- One of two parallel plates, 18 mm apart, that hold the sprung wheel arms inside a robot's track.
- Datum: x to the rear from the middle wheel, z down from the deck.
- Arm pivots, M4: (-184, 80.5); x = -109, -22, 65, 148 at z 82.5. Play here adds to wheel travel.
- Other M4 bolts: (-122.5, 113); x = -51.5, 35.5, 122.5, 205.5 at z 96; (-202, 77.5); x = -118.5, -31.5, 55.5, 138.5 at z 70.5; (-187, 39.5).
- Idler axle, M5, at (-256, 51), adjustable 6 forward and 14 back. Its jack nut has an 8 x 8 tenon at (-229, 51) and pushes rearward with up to 425 N per plate.
- Wheel discs run 4 mm outside the plate's inner face.
- Behind x = -100, screw heads on the arms sweep down to z = 56.
- Outdoors, mud and stones. 600 a year.

Only 4 mm is free beside the wheel discs, so the plate is 3 mm thick and leaves 1 mm. Laser-cut 6061-T6, black anodised, needs no bending and no tool.

The pivot holes are 4.2 mm, a close fit on M4, because play there reaches the wheels. The other bolt holes are 4.5 mm. The idler slot is 25 x 5.5 mm, which gives the M5 axle its 20 mm of adjustment. Behind it, an 8.4 mm square window takes the jack nut's tenon. At 425 N on 8 x 2.8 mm of edge the pressure is 19 MPa.

The upper edge runs at z = 57 behind the front arm, just below the sweep of the screw heads. At the lower edge the plate reaches down to a rounded peak at each of the five lowest bolts, with 5 mm of metal round the hole's centre, or 4.6 mm at the front one's rear flank. Between the peaks it is scalloped, and four windows take out more weight.

The part in CadQuery (millimetres):

```python
"""Side plate, drawn flat: y here is the brief's z, and z = 0 is the middle of the thickness."""

import math
import cadquery as cq

CLEAR = {3: 3.4, 4: 4.5, 5: 5.5}  # clearance holes, ISO 273
BAND_T = 3.5
CLEAT = (9, 5.4, 75, 53, 5)  # foot and top along the track, foot and top across it, height
PIP_H = 0.5
DECK_PROUD = 6  # a load wider than the deck clears the tracks by so much
END_WHEEL_D = 72
AXLE_Z = DECK_PROUD + PIP_H + CLEAT[4] + BAND_T + END_WHEEL_D / 2
IDLER_X = -256
AXLE_D = 5
IDLER_SPACER_D = 10
IDLER_TRAVEL = (-6, 14)  # tightens, slackens
JACK_T = 8
JACK_TENON = 8
JACK_PLAY = 0.2
JACK_NOSE, JACK_STOP_T = 1, 3  # a thin nut locked on just behind the jack screw's tip keeps the screw from backing out
JACK_TIP = IDLER_X + IDLER_SPACER_D / 2
JACK_X = JACK_TIP + JACK_NOSE + JACK_STOP_T + IDLER_TRAVEL[1] + JACK_T / 2
PLATE_T = 3
PIVOTS = [(-184, 80.5), (-109, 82.5), (-22, 82.5), (65, 82.5), (148, 82.5)]
PIVOT_HOLE = 4.2  # a close hole, since play at the pivot adds to the wheel's travel
TIE_BOLT = (-187, 39.5)
PEAK_R, PEAK_SLOPE, SCALLOP_R, EAR_R = 5, 40, 55, 5.5
PLATE_FRONT = [(-155, 93, 60), (-228, 77, 30), (-270, 60, 10), (-270, 40, 10), (-170, 40, 3), (-163, 57, 3)]  # x, z, corner radius
PLATE_REAR = [(210, 57, 2), (210, 66, 2), (205, 67, 2), (199, 79, 3), (214, 95.5, 5)]
FRONT_SCALLOP = (-82, 78, 34)
WINDOW_R = 1.5
WINDOWS = [
    [(-111, 67), (-49, 67), (-44, 79), (-49, 86), (-57, 86), (-75, 82), (-99, 83), (-111, 73)],
    [(-18, 67), (44, 67), (49, 79), (41, 86), (31, 85), (18, 77), (3, 73), (-18, 72)],
    [(97, 67), (126, 67), (131, 79), (126, 86), (118, 85), (94, 74)],
    [(147, 67), (162, 68), (181, 75), (179, 79), (161, 73), (147, 72)],
]
SPARE_HOLES = [(-129, 89), (-75, 62), (34, 62), (74, 74), (86, 66), (167, 64)]
SPARE_D = 4
SIGHT_HOLE, SIGHT_D = (-217, 52), 8
SLANT_SLOTS, SLANT_SLOT = [(-206, 50.5), (-197.5, 50.5), (-189, 50.5)], (12, 3.5, 62)  # length, width, angle
SPRING = {"wire": 2, "coils": 18, "free": 57}  # 6.8 N/mm
FRONT_SPRING = {"wire": 2.3, "coils": 15, "free": 56.5}  # 15.5 N/mm: it also keeps the track taut, and bears its pull in reverse
ARM = {"stop": (-9.5, -12), "post": (57.5, 13.5), "screw": (-6, 11.5), "range": (-7, 17), "tail pin": 4, "spring": SPRING,
       "neck": [(13, 31, 30), (9, 12, 20), (13, -3, 10)], "back": [(-19.5, -5.5, 1.5), (-12, 3, 4), (-11.5, 8, 6), (-9, 15, 20), (0.5, 33, 45)],
       "tail": [(21, -22, 8), (23, -29.5, 2)], "heel": [(14, -38, 8)], "core": [(16, -11, 4), (9, -21, 4)]}
FRONT_ARM = {"stop": (-18, -3), "post": (61.5, 32.5), "screw": (-7.5, 15.5), "range": (-7, 10), "tail pin": 3, "spring": FRONT_SPRING,
             "neck": [(13, 33, 30), (9, 12, 20), (13, -3, 6)], "back": [(-21, 8, 2), (-13, 20, 10), (-3, 35, 45)],
             "tail": [(17, -10, 5)], "heel": [(8, -22.5, 15), (-10, -18, 8)], "core": [(16, -16, 4), (8, -22.5, 4), (-10, -18, 8)]}
ARMS = [FRONT_ARM, ARM, ARM, ARM, ARM]


def plus(a, b):
    return a[0] + b[0], a[1] + b[1]


STOPS = [plus(p, arm["stop"]) for p, arm in zip(PIVOTS, ARMS)]
POSTS = [plus(p, arm["post"]) for p, arm in zip(PIVOTS, ARMS)]
STANDOFFS = POSTS + STOPS + [TIE_BOLT]


def outline(corners):
    """A closed wire through corners (x, y, radius)."""
    points = [cq.Vector(x, y) for x, y, _ in corners]
    ends = []
    for k, (_, _, radius) in enumerate(corners):
        come = (points[k] - points[k - 1]).normalized()
        go = (points[(k + 1) % len(points)] - points[k]).normalized()
        half = come.getAngle(go) / 2
        reach = radius * math.tan(half)
        start, end = points[k] - come * reach, points[k] + go * reach
        middle = points[k] + ((start + end) * 0.5 - points[k]) * (1 / (1 + math.cos(half)))
        ends.append((start, middle, end, come))
    wire = cq.Workplane("XY").moveTo(ends[-1][2].x, ends[-1][2].y)
    for k, (start, middle, end, come) in enumerate(ends):
        straight = (start - ends[k - 1][2]).dot(come)
        assert straight > -1e-6, f"no room for the radius at {corners[k]}"
        if straight > 1e-6:
            wire = wire.lineTo(start.x, start.y)
        wire = wire.threePointArc((middle.x, middle.y), (end.x, end.y))
    return wire.close()


slope = math.radians(PEAK_SLOPE)
peaks = [(x, z + PEAK_R / math.cos(slope), PEAK_R) for x, z in POSTS]
valleys = [FRONT_SCALLOP] + [((a[0] + b[0]) / 2, a[1] - (b[0] - a[0]) / 2 * math.tan(slope), SCALLOP_R) for a, b in zip(peaks[1:], peaks[2:])]
crest = [corner for pair in zip(peaks, valleys) for corner in pair] + peaks[-1:]

plate = (
    outline(PLATE_FRONT + PLATE_REAR + crest[::-1])
    .extrude(PLATE_T / 2, both=True)
    .pushPoints(PIVOTS + [TIE_BOLT])
    .circle(EAR_R)
    .extrude(PLATE_T / 2, both=True)
)
for window in WINDOWS:
    plate = plate.cut(outline([(x, z, WINDOW_R) for x, z in window]).extrude(PLATE_T, both=True))

plate = (
    plate.faces(">Z")
    .workplane(origin=(0, 0, 0))
    .pushPoints(PIVOTS)
    .hole(PIVOT_HOLE)
    .pushPoints(STANDOFFS)
    .hole(CLEAR[4])
    .pushPoints(SPARE_HOLES)
    .hole(SPARE_D)
    .pushPoints([SIGHT_HOLE])
    .hole(SIGHT_D)
    .pushPoints(SLANT_SLOTS)
    .slot2D(*SLANT_SLOT)
    .cutThruAll()
    .pushPoints([(IDLER_X + sum(IDLER_TRAVEL) / 2, AXLE_Z)])  # sets the track's tension
    .slot2D(IDLER_TRAVEL[1] - IDLER_TRAVEL[0] + AXLE_D, CLEAR[5])
    .cutThruAll()
    .pushPoints([(JACK_X - JACK_PLAY, AXLE_Z)])  # the jack nut's tenon bears on its rear edge
    .rect(JACK_T + 2 * JACK_PLAY, JACK_TENON + 2 * JACK_PLAY)
    .cutThruAll()
)

result = plate
```
